A small motor-driven slide stands on two feet, which join it to a plate with M6 threads on a 25 mm grid. This is one foot; eight are needed a year.

Datum: the grid's surface, midway between the two M6 threads that the foot uses.
- M6 threads in the grid at y = ±37.5 mm, bolted from above with 12 mm washers.
- The plate can end 12.5 mm from the line of these threads, on the side away from the other foot.
- The slide's base is 40 mm wide (y = ±20) and rests on the foot, 6 mm above the grid.
- The base has M3 threads at y = ±15 mm, on the line of the M6 threads. They are open downward and 6.5 mm deep.
- Nothing may stand below the grid's surface.
- If the slide stalls against an obstacle, the base pulls the foot away from the grid with 210 N and pushes it along the grid with 115 N.
- Indoor laboratory, occasional water drips.

The base covers the M3 screws, so they must go in from below and the M6 bolts from above. A flat bar does both. It is milled from 6061 and anodised against the drips.

The 6 mm thickness follows from the base's height. Counterbores 3.3 mm deep sink the 3 mm M3 heads below the surface that lies on the grid. At 100 mm long, the bar reaches 12.5 mm past each M6 hole, enough for the washer.

The bar is 33 mm wide. The pull bends it between the M3 and M6 holes: 105 N on each side at 22.5 mm is 2.4 N m. Leaving out the full 6 mm of the counterbore, the section is 27 x 6 mm, and the stress is about 15 MPa. The alloy yields above 240 MPa.

The bar reaches 12 mm to one side of the hole line and 21 mm to the other. The short side faces away from the other foot, so the bar stays 0.5 mm inside the plate's edge.

The model, in build123d:

```python
"""Stage foot."""

from collections import namedtuple
from build123d import *

UP = (0, 0, 1)
DOWN = (0, 0, -1)
STANDING = (Align.CENTER, Align.CENTER, Align.MIN)
LEAD_IN, CORNER_R = 0.4, 1
PITCH = {1.6: 0.35, 2: 0.4, 2.5: 0.45, 3: 0.5, 6: 1}
CLEARANCE = {1.6: 2, 2: 2.4, 2.5: 2.9, 3: 3.4, 6: 6.6}
COUNTERBORE = {2: 4.2, 2.5: 5, 3: 6, 6: 11}
Holes = namedtuple("Holes", "name kind at way d depth blind sink_d sink", defaults=(False, 0, 0))


def clear(name, at, way, size, depth, sink=0):
    return Holes(name, "plain", at, way, CLEARANCE[size], depth, False, COUNTERBORE[size] if sink else 0, sink)


def grid(xs, ys, zs):
    return [(x, y, z) for x in xs for y in ys for z in zs]


def pair(size, middle=0):
    return (middle - size / 2, middle + size / 2)


GRID = 25
STAGE_FOOT_L, STAGE_FOOT_W, STAGE_FOOT_T, STAGE_FOOT_OFF, STAGE_FOOT_PITCH = 100, 33, 6, 4.5, 3 * GRID
WALL_Y = 15
STAGE_FOOT_BOLTS = clear("Grid bolt holes", grid([0], pair(STAGE_FOOT_PITCH), [STAGE_FOOT_T]), DOWN, 6, STAGE_FOOT_T)
STAGE_FOOT_SCREWS = clear("Stage screw holes", grid([0], pair(2 * WALL_Y), [0]), UP, 3, STAGE_FOOT_T, 3.3)


def drill(*groups):
    """Cuts groups of holes into the part being built. A blind thread's core runs on for two pitches."""
    for holes in groups:
        with Locations(*[Plane(at, z_dir=holes.way) for at in holes.at]):
            Cylinder(holes.d / 2, holes.depth, align=STANDING, mode=Mode.SUBTRACT)
            if holes.kind == "tapped" and holes.blind:
                Cylinder((holes.d - PITCH[holes.d]) / 2, holes.depth + 2 * PITCH[holes.d], align=STANDING, mode=Mode.SUBTRACT)
            if holes.sink:
                Cylinder(holes.sink_d / 2, holes.sink, align=STANDING, mode=Mode.SUBTRACT)
            if holes.kind == "bored":
                Cone(holes.d / 2 + LEAD_IN, holes.d / 2, LEAD_IN, align=STANDING, mode=Mode.SUBTRACT)


with BuildPart() as foot:
    with BuildSketch():
        with Locations((STAGE_FOOT_OFF, 0)):
            RectangleRounded(STAGE_FOOT_W, STAGE_FOOT_L, CORNER_R)
    extrude(amount=STAGE_FOOT_T)
    drill(STAGE_FOOT_BOLTS, STAGE_FOOT_SCREWS)

result = foot.part
```
